The subject is the guide tube of an electric ball-screw cylinder, 600 a year. Datum: lower end, on the axis, z up, mm; the upper cap seats at z = 332.

A Ø49.4 piston runs inside on PTFE strips made for a 50 bore. Both end pieces enter with Ø49.76 spigots and O-rings. Four M6 screws on a 46.5 square reach 16 into each end.

Fittings with threaded stems 4 mm long: M5 breathers on the +x face at z = 15 and 317, and an M6 × 0.75 grease nipple on the −y face at z = 37. The strips pass over the nipple's hole. Magnetic switches for 4 mm C-slots drop in from outside, on the +x or −x face depending on the cylinder's hand.

The screw's push bypasses the tube, but its pull, up to 9.2 kN, hangs on the four lower screws. An end stop can pull the upper cap with 18 kN, which the tube passes on to the four lower screws. Indoor, dusty air.

An extruded 6063 profile brings the bore, the four screw cores and the switch slots in one section, so little is left to machine. It is sawn, faced to 332 mm, drilled and tapped, and its lead-ins and a relief in the bore are turned.

The section is 65 mm square. Its 5 mm corner cores are tapped M6, 20 deep at both ends, for screws that reach 16. At an end stop each screw, upper or lower, carries 18/4 = 4.5 kN. Two C-slots on every face, 12 mm either side of the middle, serve either hand and leave 5 mm of wall to the bore.

At mid-face the wall is 7.5 mm. The ports stop 6.5 mm deep, and only a 2 or 2.5 mm hole goes on into the bore. Where the strips cross the nipple's hole, a relief 0.2 mm deep with ramped sides keeps them off its edge.

Lead-ins of 1 mm at both ends guide the O-rings in.

CAD program (OpenSCAD, mm):

```openscad
/* Barrel. */

$fn = 96;
BORE_FN = 192;
eps = 0.01;

YOKE_H = 53;
STROKE = 200;
SPARE = 5;  // a cylinder that trips its limit switch, 1 past the stroke, stops from full speed in about 4
COVER_H = 31;
HOUSING_H = 20;
BARREL_W = 65;
BARREL_L = 332;
BARREL_R = 3;
// as ISO 15552, size 50
BORE = 50;
BARREL_LEAD = 1;
TIE_PITCH = 46.5;
TIE_THREAD = 20;
TIE_D = 6;
TIE_CORE = TIE_D - 1;
// C-slots, 4 mm
SLOT_X = 12;
SLOT_D = 4.2;
SLOT_DEPTH = 2.7;
SLOT_MOUTH = 3.1;
BREATHER_IN = 15;
SEAT_H = 28;
// thread, pitch, and the hole that goes on into the bore
BREATHER_PORT = [5, 0.8, 2.5];
NIPPLE_PORT = [6, 0.75, 2];
PORT_THREAD = 5.25;
PORT_DEPTH = 6.5;
// turned through the nipple's hole, so that no strip meets its edge
PORT_RELIEF = 0.2;
PORT_RELIEF_W = 3;
PORT_RAMP = 0.6;
SEAT_PLUG = 5;
BUFFER_T = 26;
BUFFER_SINK = 9;
NUT_GREASE_Z = 10;
HOUSING_Z = YOKE_H + COVER_H;
SEAT_Z = HOUSING_Z + HOUSING_H;
BARREL_Z = SEAT_Z + SEAT_H;
TRAVEL = STROKE / 2 + SPARE;
BUFFER_Z = BARREL_Z + SEAT_PLUG - BUFFER_SINK;
PISTON_Z = BUFFER_Z + BUFFER_T + TRAVEL;
NIPPLE_Z = PISTON_Z - STROKE / 2 + NUT_GREASE_Z - BARREL_Z;  // above the barrel's lower end, on its -y face

TIE_HOLES = [for (a = [-1, 1], b = [-1, 1]) [a * TIE_PITCH / 2, b * TIE_PITCH / 2]];

// A round hole down from the current place.
module sink(d, depth) {
    translate([0, 0, -depth])
        cylinder(d = d, h = depth + eps);
}

module barrel_section() {
    difference() {
        offset(r = BARREL_R)
            square(BARREL_W - 2 * BARREL_R, center = true);
        circle(d = BORE, $fn = BORE_FN);
        for (p = TIE_HOLES)
            translate(p)
                circle(d = TIE_CORE);
        for (a = [0, 90, 180, 270], x = [-SLOT_X, SLOT_X])
            rotate(a)
                translate([x, BARREL_W / 2 - SLOT_DEPTH]) {
                    circle(d = SLOT_D);
                    translate([-SLOT_MOUTH / 2, 0])
                        square([SLOT_MOUTH, SLOT_D]);
                }
    }
}

// The bore's lead-in and the tie rods' threads, down from an end face.
module end_cuts() {
    translate([0, 0, -BARREL_LEAD - eps])
        cylinder(r1 = BORE / 2 - eps, r2 = BORE / 2 + BARREL_LEAD + eps,
                 h = BARREL_LEAD + 2 * eps, $fn = BORE_FN);
    for (p = TIE_HOLES)
        translate(p)
            sink(TIE_D, TIE_THREAD);
}

module port(size) {
    sink(size[0], PORT_THREAD);
    sink(size[0] - size[1], PORT_DEPTH);
    sink(size[2], BARREL_W / 4);
}

module nipple_relief() {
    flat = PORT_RELIEF_W / 2;
    end = flat + 2 * PORT_RAMP;  // the ramps run on into the open bore
    translate([0, 0, NIPPLE_Z])
        rotate_extrude($fn = BORE_FN)
            polygon([
                [0, -end],
                [BORE / 2 - PORT_RELIEF, -end],
                [BORE / 2 + PORT_RELIEF, -flat],
                [BORE / 2 + PORT_RELIEF, flat],
                [BORE / 2 - PORT_RELIEF, end],
                [0, end]
            ]);
}

difference() {
    linear_extrude(BARREL_L)
        barrel_section();

    mirror([0, 0, 1])
        end_cuts();
    translate([0, 0, BARREL_L])
        end_cuts();

    // beside the buffers, beyond both ends of the strips' track
    for (z = [BREATHER_IN, BARREL_L - BREATHER_IN])
        translate([BARREL_W / 2, 0, z])
            rotate([0, 90, 0])
                port(BREATHER_PORT);
    translate([0, -BARREL_W / 2, NIPPLE_Z])
        rotate([90, 0, 0])
            port(NIPPLE_PORT);

    nipple_relief();
}
```
